A rigid plastic base rests on the back of the wearer's hand, and needs a soft layer between.

- Datum: the middle of the base's underside, at its crown; x to the little finger, y to the fingertips.
- The underside is an arch with a 55 mm radius. From 18° past the crown on the little finger's side it runs on straight. It is 20.5 mm deep along the hand.
- Wire ways open into this underside, and loose leads run on toward the wrist below a bracket. Neither may touch the skin.
- Two screws in the bracket are reached from below, through 4.2 mm holes at about (1, -28.5) and (11, -27.6). They stay accessible.
- Hands up to 95 mm wide, sweating, for a shift at a time.
- 20 a year.

The layer has to cushion the hand and close the wire ways. A single piece of 2 mm self-adhesive foam does both. It is cut flat and takes the arch's curve as it is pressed in, so it needs no moulding.

The main strip is 19 mm wide, which keeps its edges inside the 20.5 mm base. It starts 36° from the crown on the thumb's side, follows the arch, and runs 19 mm along the straight part, about 70 mm in all. Broad hands therefore still lie on foam at the little finger's end.

A flap runs on toward the wrist under the leads and the bracket, so that no finger lead meets the skin. It reaches 26 mm behind the middle, and its rear edge slants forward toward the little finger. Both screw holes stay open, and the boards can come off with the foam in place.

The model, in OpenSCAD:

```openscad
// Pad.

$fn = 360;

UNDER_R = 55;
WING_LOW = -39.2;
FLARE_ANGLE = 18;
PAD_T = 2;
PAD_W = 19;
PAD_START = 36;
PAD_RUN = 19;
// the pad runs on under the leads and the bracket, and stops short of the screws
FLAP_START = 24;
FLAP_RUN = 7;
FLAP_CORNERS = [[-24, -18], [-8, -26], [3, -26], [27, -20]];
eps = 0.01;

// Point on an arc under the part, at an angle from the top.
function arc_point(radius, angle) =
    [radius * sin(angle), radius * cos(angle) - UNDER_R];

// Side view: an arc that runs out into a straight flare.
module pad_profile(angle, run) {
    inner = UNDER_R - PAD_T;
    flare = run * [cos(FLARE_ANGLE), -sin(FLARE_ANGLE)];
    step = 360 / $fn;
    polygon(concat(
        [for (a = [-angle : step : FLARE_ANGLE]) arc_point(UNDER_R, a)],
        [arc_point(UNDER_R, FLARE_ANGLE) + flare,
         arc_point(inner, FLARE_ANGLE) + flare],
        [for (a = [FLARE_ANGLE : -step : -angle]) arc_point(inner, a)]
    ));
}

// Tape or foam laid along a path.
module strip(angle, run, width) {
    rotate([90, 0, 0])
        linear_extrude(height = width, center = true)
            pad_profile(angle, run);
}

module flap() {
    intersection() {
        strip(FLAP_START, FLAP_RUN, 3 * PAD_W);
        translate([0, 0, WING_LOW])
            linear_extrude(height = eps - WING_LOW)
                polygon(concat(FLAP_CORNERS,
                    [[FLAP_CORNERS[3][0], 0], [FLAP_CORNERS[0][0], 0]]));
    }
}

union() {
    flap();
    strip(PAD_START, PAD_RUN, PAD_W);
}
```
